This is the top member of a small robot's steered front axle. It holds the upper ends of both kingpins and carries the steering gearbox. Datum: the axle's centre, on the beam's underside.

- Kingpins: 16 mm, upright, 208 mm to each side. They also pass through a lower beam, where they step down to 13 mm and seat on the shoulder, and must stand in line with it.
- Two 5 mm steel webs stand underneath, outer faces 28 mm fore and aft, from 46 to 120 mm out on each side.
- Gearbox on top at the centre: 84 mm square flange, 8 thick, 40 mm pilot 5 long, four M5 screws on a 70 mm square, shaft pointing down.
- At 131 to 134 mm out the beam is lifted from below into 64 mm wide chassis openings, whose top edges stop the axle's rocking. On the way up its middle passes between two chassis plates, 47.4 mm fore and aft.
- The tyres' inner walls swing 31.5 mm from the kingpins.
- The knuckles turn on the kingpins under the beam, and each bears on it with a 28 mm bush flange. Their M6 screw heads reach 4 mm above the beam's underside and, at full lock, come to 17.7 mm from its centre line.

Bumps push up 800 N at each kingpin. Hosed floors; 50 a year.

Everything the beam meets lies flat on it or passes straight through, so a laser-cut 10 mm plate does the job. It is S355, welded to the webs and then painted, since the floors are hosed. The threads, the kingpin holes and the faces under the gearbox and the bushes are masked.

Bending decides the thickness. From kingpin to web end is 88 mm, so 800 N gives 70 N m. On 56 x 10 mm that is 70,000 / 933 = 75 MPa, well below yield.

The width follows the neighbours:
- 88 mm at the centre, to back the 84 mm flange. That passes the chassis plates with 3.4 mm each side.
- 56 mm through the chassis openings, which leaves 4 mm each side.
- 32 mm with rounded ends at the kingpins, to back the 28 mm bushes. That is well inside the tyres' swing, but the knuckles' screw heads pass only 1.7 mm away, so the ends can't be wider. Where this width begins, 36 mm from the pin, stress is about 54 MPa.

The centre hole is 40.3 mm for the gearbox pilot. Four M5 threads are cut in the plate itself, so no nuts are needed underneath. The kingpin holes are cut small and reamed in line with the lower beam after welding, to 16 mm here and 13 mm there.

The part in CadQuery (millimetres):

```python
"""Upper beam."""

import cadquery as cq

KINGPIN_Y = 208
KINGPIN_D = 16
BEAM_T = 10
BEAM_W = 56
STEER_BOLTS = 70
TUB_Y = 134
SIDES = (-1, 1)

middle = [(BEAM_W / 2, 70), (44, 46)]
half = [(16, KINGPIN_Y + 16), (16, KINGPIN_Y - 36), (BEAM_W / 2, TUB_Y + 12)] + middle
right = half + [(x, -y) for x, y in half[::-1]]
left = [(-x, y) for x, y in right[::-1]]

beam = cq.Workplane("XY").polyline(right + left).close().extrude(BEAM_T)

# round the wide middle, then the necks, then the kingpin ends
beam = beam.edges("|Z").filter(lambda e: abs(e.Center().y) < 71).fillet(10)
beam = beam.edges("|Z").filter(lambda e: 140 < abs(e.Center().y) < 180).fillet(20)
beam = beam.edges("|Z").filter(lambda e: abs(e.Center().y) > KINGPIN_Y + 15).fillet(15)

result = (
    beam.faces(">Z")
    .workplane(origin=(0, 0, BEAM_T))
    .pushPoints([(0, s * KINGPIN_Y) for s in SIDES])
    .hole(KINGPIN_D)
    .pushPoints([(0, 0)])
    .hole(40.3)
    .rarray(STEER_BOLTS, STEER_BOLTS, 2, 2)
    .hole(5)
)
```
